Geophones in a sea-floor seismometer hang in a gimbal and level themselves in thick silicone oil. The vessel for gimbal and oil sits at the bottom of a glass sphere.

Heights from the pivot:
- Sphere centre at +118; the glass bore has a radius of 202 and needs 3 mm of soft adhesive under the vessel.
- Sensor block: Ø50, from −68 to +42, swings 30° in any direction.
- A rubber stop ring, Ø127.8 outside, rests at −44.
- Two pivots lie on one horizontal axis through the datum, pressed into Ø13 holes from outside. Their Ø15.5 heads seat 74 mm from the centre.
- A lid with an O-ring spigot for a 128 bore closes it at +20, with six M4 screws on a 69.5 mm radius.
- A battery tray with a Ø160 opening surrounds it from +6 to +16.
- Oil-tight with 0.8 bar more inside than outside.
- One per instrument, 30 a year.

A round, oil-tight vessel with a sealing bore is a lathe part. In 6061 it is light and cuts well, and anodising protects it.

Inside, the 128 bore runs down to a ledge at −44 for the stop ring. Below that the bore is 118. At 30° the block's lower corner swings out to a radius of 55.7. The block reaches lowest at about 20°, when a corner hangs plumb under the pivot at −72.5. So it clears the wall by 3.3 mm and the floor, at −76, by 3.5 mm.

Outside, the band from −10 to the rim is Ø150, 5 mm clear of the tray. It gives the pivots 10 mm of wall to be pressed into and room for M4 threads 8 mm deep. Below, the waist is Ø136, which leaves 4 mm of wall and saves weight. The base is turned to a radius of 199 and so follows the glass with an even 3 mm bed.

Both pivot holes are spot-faced and reamed in line, because a crooked axis would bind the hoop's bearings.

The model, in CadQuery:

```python
"""Oil cup."""

from math import asin, cos, sin, sqrt
import cadquery as cq

PITCH = {3: 0.5, 4: 0.7, 5: 0.8, 6: 1, 8: 1.25, 12: 1.75}  # ISO metric coarse
TAP_DRILL = {3: 2.5, 4: 3.3, 5: 4.2, 6: 5, 8: 6.8, 12: 10.2}
LEAD_IN = 0.5
GLASS_BORE_R = 202
BEDDING = 3
PIVOT_Z = -118
CUP_D, CUP_WAIST, CUP_BORE, CUP_RIM, CUP_BAND = 150, 136, 128, 20, -10
CUP_LEDGE = -44
CUP_LEDGE_D = 118
CUP_CONE = -67
CUP_FLOOR = -76
CUP_FLOOR_D = 50
LID_SCREW_R, LID_SCREWS, LID_TAP = 69.5, 6, 8
TRUNNION_SEAT = 74
TRUNNION_D = 13
TRUNNION_SPOT = 15.875
CUP_BASE_R = GLASS_BORE_R - BEDDING
CUP_HEEL = -PIVOT_Z - sqrt(CUP_BASE_R**2 - (CUP_WAIST / 2) ** 2)
CUP_BOTTOM = -PIVOT_Z - CUP_BASE_R


def core_depth(m, depth):
    return depth + 3 * PITCH[m]


def tapped(at, m, depth):
    """Blind tapped holes at the current locations."""
    thread = at.circle(m / 2).extrude(-depth)
    core = at.circle(TAP_DRILL[m] / 2).extrude(-core_depth(m, depth))
    return thread.union(core)


r, bore = CUP_D / 2, CUP_BORE / 2
half = asin(CUP_WAIST / 2 / CUP_BASE_R) / 2
cup = (
    cq.Workplane("XZ")
    .polyline([
        (0, CUP_BOTTOM), (0, CUP_FLOOR), (CUP_FLOOR_D / 2, CUP_FLOOR), (CUP_LEDGE_D / 2, CUP_CONE), (CUP_LEDGE_D / 2, CUP_LEDGE), (bore, CUP_LEDGE),
        (bore, CUP_RIM - 2), (bore + 0.7, CUP_RIM), (r - LEAD_IN, CUP_RIM), (r, CUP_RIM - LEAD_IN), (r, CUP_BAND), (CUP_WAIST / 2, CUP_BAND), (CUP_WAIST / 2, CUP_HEEL),
    ])
    .threePointArc((CUP_BASE_R * sin(half), -PIVOT_Z - CUP_BASE_R * cos(half)), (0, CUP_BOTTOM))  # follows the glass
    .close()
    .revolve(360, (0, 0, 0), (0, 1, 0))
)

seat = cq.Workplane("YZ", origin=(TRUNNION_SEAT, 0, 0))
spot = seat.circle(TRUNNION_SPOT / 2).extrude(2)
hole = cq.Workplane("YZ", origin=(TRUNNION_SEAT, 0, 0)).circle(TRUNNION_D / 2).extrude(-(TRUNNION_SEAT - bore + 2))
trunnion = spot.union(hole)
cup = cup.cut(trunnion).cut(trunnion.rotate((0, 0, 0), (0, 0, 1), 180))

lid_screws = cq.Workplane("XY", origin=(0, 0, CUP_RIM)).polarArray(LID_SCREW_R, 30, 360, LID_SCREWS)
cup = cup.cut(tapped(lid_screws, 4, LID_TAP))

result = cup
```
